The upper, slanting part of a car wash arm's leg is a 32 mm pipe that must be padded in case it touches a car, without covering its jets. From the elbow's corner, padding is wanted from 150 mm to the knee at 959 mm, where the pipe bends by 21° and the next length of padding meets it; four jets stand on the side toward the car at 200, 375, 550 and 725 mm, on bosses 20 mm wide, with tips 54 mm from the pipe's axis. Rubber strips 24 mm wide and 3 mm thick are glued on the leading and trailing sides, everything is soaked in detergent daily, and we need 200 a year.

The section is the same all along, so it is extruded as closed-cell foam and cut to length. It measures 137 × 104 mm with 38 mm corners and has a 32.2 mm bore for the pipe.

The jets decide the depth, because their tips must stay below the foam even when a car squashes it. The leg's breakaway joint yields to a push from the car only at 153 N m, which is about 490 N at the top jet. On 100 mm of the sleeve's length, where the squashed face is some 65 mm wide, that is 75 kPa. It squashes soft polyethylene foam by about a third. With a face 58 mm from the axis, 4 mm beyond the tips, the 42 mm of foam in front of the pipe would give by 14 mm, and the steel tips would mark the paint. So the face toward the car is 79 mm from the axis, 25 mm beyond the tips. The 63 mm of foam in front of the pipe then give by 21 mm, which leaves 4 mm over the tips. The back is 58 mm from the axis, which makes the section 137 mm deep. The designer of the next length of padding is asked to put its face at 79 mm too, so that the two meet. One slot, 22 mm wide, runs the whole length and clears all four bosses, so none needs a hole of its own. The jets' flat fans lie along it, so the foam beyond the tips doesn't catch them. The slot also lets the sleeve spring open over the pipe from the side.

Recesses 25 mm wide and 4 mm deep take the rubber strips. The lower end is mitred at 10.5°, half of the knee's angle, so that both lengths of padding meet without a gap. Length on the axis is 809 mm.

CAD program (build123d, mm):

```python
"""Slant sleeve. The origin is on the pipe's axis at the knee; z runs up the pipe to the elbow, and the car is on -x."""

import math
from build123d import *

PIPE_Z = 2450
LEG_D = 32
LEG_SLANT = 21
KNEE_Z = 1555
SLANT_L = (PIPE_Z - KNEE_Z) / math.cos(math.radians(LEG_SLANT))
SLEEVE, SLEEVE_START, SLEEVE_SLOT, STRIP = (137, 104, 38), 150, 22, (24, 3)
SLEEVE_FACE = 79  # from the pipe's axis toward the car; 25 beyond the jets' tips, as the foam gives by 21
STRIP_AT = SLEEVE[1] / 2 - STRIP[1] - 1
CUT = Mode.SUBTRACT


def sleeve_section():
    """Foam profile; the nozzles sit in its slot, on -x."""
    with BuildSketch() as section:
        with Locations((SLEEVE[0] / 2 - SLEEVE_FACE, 0)):
            RectangleRounded(*SLEEVE)
        Circle(LEG_D / 2 + 0.1, mode=CUT)
        Rectangle(SLEEVE[0], SLEEVE_SLOT, align=(Align.MAX, Align.CENTER), mode=CUT)
        with GridLocations(1, 2 * STRIP_AT + 10, 1, 2):
            Rectangle(STRIP[0] + 1, 10, mode=CUT)
    return section.sketch


SLANT_SLEEVE_L = SLANT_L - SLEEVE_START
KNEE_MITRE = Plane.XY.rotated((0, LEG_SLANT / 2, 0))
length = SLANT_SLEEVE_L

with BuildPart() as sleeve:
    extrude(Pos(0, 0, length) * sleeve_section(), -length - 20)
    split(bisect_by=KNEE_MITRE)

result = sleeve.part
```
